A camera head turns endlessly about its own axis by walking a motor pinion round a gear that stands still. This is the still gear.

- Seat: a stainless spigot on the head's plug, 22.06 mm across and 3 mm long, with a wall of only 0.9 mm.
- Pinion: module 0.5, 17 teeth, 2.7 mm wide, stainless, 18 mm from the axis. It starts 0.2 mm from the spigot's free end.
- Torque on this gear: up to 0.8 N m, both ways, at 45°/s of the head.
- An inductive sensor, 4 mm across, counts its teeth from 16.6 mm off the axis, so they must be metal.
- Dry, sealed room; lightly greased.

The centre distance fixes the count: 18 mm at module 0.5 is 72 teeth in all, so 55 here. The tips reach 14.25 mm, which leaves the sensor a gap of about 0.35 mm.

Brass runs well against a stainless pinion with little grease, and the inductive sensor reads it. The peak is 0.8 / 0.01375 = 58 N at the teeth, about 100 MPa over the pinion's 2.7 mm width, which C360 carries.

The gear is a plain ring, 3 mm wide like the spigot, so it covers the whole pinion. Its 22 mm bore presses on with 0.06 mm of interference. No key or screw fits in so little room, and at the bore the grip has to hold only 73 N. Both bore edges are chamfered, so either side can lead. It is turned and hobbed.

CAD program (CadQuery, mm):

```python
"""Roll gear."""

import math
import cadquery as cq

FINE_MODULE = 0.5
BACKLASH = 0.08  # of the module, on each gear
ROLL_TEETH = 55
ROLL_GEAR = [(22, 0), (28.5, 0), (28.5, 3), (22, 3)]  # (diameter, z)
BORE_CHAMFER = 0.3


def turned(profile):
    """The half section of a turned profile, revolved about z."""
    points = [(d / 2, z) for d, z in profile]
    return cq.Workplane("XZ").polyline(points).close().revolve(360, (0, 0), (0, 1))


def flank(module, teeth, backlash=BACKLASH):
    """(radius, half the tooth's angle) from root to tip of a 20 degree involute."""
    pitch, pressure = module * teeth / 2, math.radians(20)
    base, root, tip = pitch * math.cos(pressure), pitch - 1.25 * module, pitch + 1.05 * module
    involute = lambda angle: math.tan(angle) - angle
    half = (math.pi / 2 - backlash) / teeth + involute(pressure)
    start = max(base, root + 0.1 * module)
    return [(r, half - involute(math.acos(min(base / r, 1)))) for r in (root, *(start + (tip - start) * k for k in (0, 0.45, 1)))]


def spur(module, teeth, z, backlash=BACKLASH):
    """The outline of a spur gear, with a tooth on +x."""
    rows = flank(module, teeth, backlash)

    def side(k, way):
        angles = [(r, 2 * math.pi * k / teeth + way * a) for r, a in rows]
        return [(r * math.cos(a), r * math.sin(a)) for r, a in angles]

    outline = cq.Workplane("XY", origin=(0, 0, z))
    for k in range(teeth):
        rise, fall = side(k, -1), side(k, 1)
        outline = outline.lineTo(*rise[0]) if k else outline.moveTo(*rise[0])
        outline = (
            outline.lineTo(*rise[1])
            .threePointArc(rise[2], rise[3])
            .lineTo(*fall[3])
            .threePointArc(fall[2], fall[1])
            .lineTo(*fall[0])
        )
    return outline.close()


blank = turned(ROLL_GEAR).edges(cq.selectors.RadiusNthSelector(0)).chamfer(BORE_CHAMFER)

result = blank.intersect(spur(FINE_MODULE, ROLL_TEETH, -1).extrude(20))
```
